An indoor training quadcopter needs 8,000 arms a year, each carrying a motor and, at its outer end, a propeller guard. Measured outward from the craft's centre, the arm lies under a flat deck as far as 39 mm, with M3 holes at 21.6 mm on the centreline and at 33.2 mm, 7.8 mm to each side; the motor stands on top at 116.5 mm with four M3 threads on a 16 mm circle, at 45° to the arm, and a 4 mm screw head under its shaft that reaches 0.4 mm below its foot; the guard's M3 screw is at 168 mm. A separate 2 mm rib on edge below sends a hook up through the arm from 137 to 150 mm, with 2.2 mm of room under the hook, while the rotor lifts with 10 N, a wall bump pushes the outer end sideways with 16 N, and live boards sit close by.

The hook leaves 2.2 mm, so the arm is 2 mm sheet. Phenolic laminate is stiff enough and insulates under the boards. The piece is flat, so it is routed.

With the hook holding it down at 150 mm, the arm is a beam clamped at the deck's edge and propped further out. The prop takes 5.6 N of the 10 N lift, which gives 5.6 × 33.5 = 188 N mm at the motor, or 17 MPa across the 17 mm left beside the shaft relief.

The sideways bump sets the waist. It is 10.2 mm wide at 74 mm from the centre, where 16 N × 94 mm on 35 mm³ gives 43 MPa, under half of the laminate's 100 MPa or so. A wider waist would block more of the propeller's wash.

The arm widens to 23 mm round the motor screws and to 25 mm under the deck. A 6 mm hole clears the shaft's screw. The hook's slot is 2.2 mm wide and 16.3 mm long, so the hook can swing in.

The part in FreeCAD (millimetres):

```python
"""Arm."""

from math import cos, radians, sin, sqrt, tan

import FreeCAD as App
import Part
from FreeCAD import Vector

PLATE = 2
SLOT = 2.2  # takes a plate on edge
CORNER = 1.1  # least inside radius of a routed outline
M3_HOLE = 3.2
MOTOR_R = 116.5  # from the craft's centre
ARM_ROOT, ARM_TIP_HOLE, ARM_TIP_R = 16.5, 168, 4.8
ARM_EDGE = [(ARM_ROOT, 4, 2), (28, 12.5, 5), (39, 12.5, 5), (47, 7, 15), (74, 4.6, 150), (100, 6.5, 30), (MOTOR_R, 13, 20), (132, 7.2, 30)]  # x, y, radius
ROOT_X, ROOT_Y = 18, 29  # one side hole under the deck, in axes at 45 degrees to the arm; the other is at (ROOT_Y, ROOT_X)
STACK = 30.5  # flight controller pattern, M3 on a square
MOTOR_PCD = 16  # four M3
SHAFT_RELIEF = 6
RIB_END = 150
HOOK_BACK = 137


def turned(x, y, angle):
    return x * cos(radians(angle)) - y * sin(radians(angle)), x * sin(radians(angle)) + y * cos(radians(angle))


def outline(corners):
    """A face from corners (x, y, radius)."""
    points = [Vector(x, y, 0) for x, y, radius in corners]
    arcs = []
    for i, (x, y, radius) in enumerate(corners):
        p = points[i]
        back = (points[i - 1] - p).normalize()
        ahead = (points[(i + 1) % len(points)] - p).normalize()
        half = back.getAngle(ahead) / 2
        length = radius / tan(half)
        middle = p + (back + ahead).normalize() * (radius / sin(half) - radius)
        arcs.append((p + back * length, middle, p + ahead * length))
    edges = []
    for i, arc in enumerate(arcs):
        edges.append(Part.LineSegment(arcs[i - 1][2], arc[0]).toShape())
        edges.append(Part.Arc(*arc).toShape())
    return Part.Face(Part.Wire(edges))


def slot(x1, x2, width):
    """A face along x, rounded about (x1, 0) and (x2, 0)."""
    r = width / 2
    return Part.Face(Part.Wire([
        Part.LineSegment(Vector(x1, -r, 0), Vector(x2, -r, 0)).toShape(),
        Part.Arc(Vector(x2, -r, 0), Vector(x2 + r, 0, 0), Vector(x2, r, 0)).toShape(),
        Part.LineSegment(Vector(x2, r, 0), Vector(x1, r, 0)).toShape(),
        Part.Arc(Vector(x1, r, 0), Vector(x1 - r, 0, 0), Vector(x1, -r, 0)).toShape(),
    ]))


edge = ARM_EDGE + [(ARM_TIP_HOLE + ARM_TIP_R, ARM_TIP_R - 0.3, 4)]
arm = outline([(x, -y, r) for x, y, r in edge] + edge[::-1]).extrude(Vector(0, 0, PLATE))

holes = [turned(ROOT_X, ROOT_Y, -45), turned(ROOT_Y, ROOT_X, -45), (STACK / sqrt(2), 0), (ARM_TIP_HOLE, 0)]
for angle in (45, 135, 225, 315):
    x, y = turned(MOTOR_PCD / 2, 0, angle)
    holes.append((MOTOR_R + x, y))

cuts = [Part.makeCylinder(M3_HOLE / 2, PLATE + 2, Vector(x, y, -1)) for x, y in holes]
cuts.append(Part.makeCylinder(SHAFT_RELIEF / 2, PLATE + 2, Vector(MOTOR_R, 0, -1)))
rib_slot = slot(HOOK_BACK - CORNER, RIB_END, SLOT)
cuts.append(rib_slot.translated(Vector(0, 0, -1)).extrude(Vector(0, 0, PLATE + 2)))

result = arm.cut(cuts)
Part.show(result)
```
